A servo motor's rear ball bearing, 62 mm outside and 16 mm wide, must slide along its seat as the shaft grows, pushed by a wave washer 61.6 mm across and 2.8 mm high that lies behind it. The bracket is cast aluminium, with a hub 76 mm outside, bored to 66 mm (JS6, ±0.0095 mm) and 19.3 mm deep from its mouth to a flat floor. Design the lining between hub and bearing: it must stay tight in the hub up to 110 °C, under 1.75 kN across the bearing. Pressing a thin ring into this hub is estimated to narrow its bore by 0.07 mm at the floor and 0.03 mm at the mouth. 10,000 are needed a year.

Bare aluminium would wear under the bearing and open by 0.06 mm when hot, so the lining is S355 steel, turned from seamless tube with bore and outside finished in one holding.

From 20 to 110 °C the aluminium bore outgrows steel by about 66 × 10 × 10⁻⁶ × 90 = 0.06 mm. The outside is therefore 66.09 mm, which leaves 0.03 mm of grip at nominal size and 0.01 mm at the loosest tolerances, with the sleeve's outside held to js6, also ±0.0095 mm. The wall is 2 mm.

The bearing wants 62.02 mm once the sleeve is home. I bore it wider by what pressing takes out: 62.09 mm at the floor end and 62.05 mm at the mouth, so that it ends straight. The closure is an estimate, to be measured on the first brackets.

The steel seat opens too when hot, though less. At 110 °C the grip is down to a third, so two thirds of the closure springs back: about 0.05 mm at the floor and 0.02 mm at the mouth. The bearing starts 2.8 mm from the floor, beyond the washer, where the seat opens by 0.04 mm. Being 0.02 mm loose when cold, it is then 0.04 mm loose at the mouth and 0.06 mm at its inner end.

At 19 mm long it covers washer and bearing, 18.8 mm together, and stays 0.3 mm inside the hub's mouth. A 0.5 mm lead-in outside starts the pressing, and one in the bore's other end guides the bearing.

The part in CadQuery (millimetres):

```python
"""Rear sleeve."""

import cadquery as cq

LEAD_IN = 0.5
SLEEVE_FIT = 0.09  # the sleeve's outside is this much over the hub's bore, so that it is still tight at 110 C
SLEEVE_CLOSURE = (0.07, 0.03)  # pressing narrows a sleeve's bore by this much, at the hub's stiff floor and at its mouth
REAR_SEAT_D = 66
REAR_SLEEVE = (62.02, REAR_SEAT_D + SLEEVE_FIT, 19)


def section(*points):
    """Half of a round piece, as (radius, z) points."""
    return cq.Workplane("XZ").polyline(points).close()


def sleeve(bore, outside, length, lead_in, closure=(0, 0)):
    """z = 0 goes into its seat first; the bore has its lead-in at the other end."""
    floor, mouth = ((bore + allowance) / 2 for allowance in closure)
    return section(
        (floor, 0),
        (outside / 2 - lead_in, 0),
        (outside / 2, lead_in),
        (outside / 2, length),
        (mouth + lead_in, length),
        (mouth, length - lead_in),
    ).revolve(360, (0, 0, 0), (0, 1, 0))


result = sleeve(*REAR_SLEEVE, LEAD_IN, SLEEVE_CLOSURE)
```
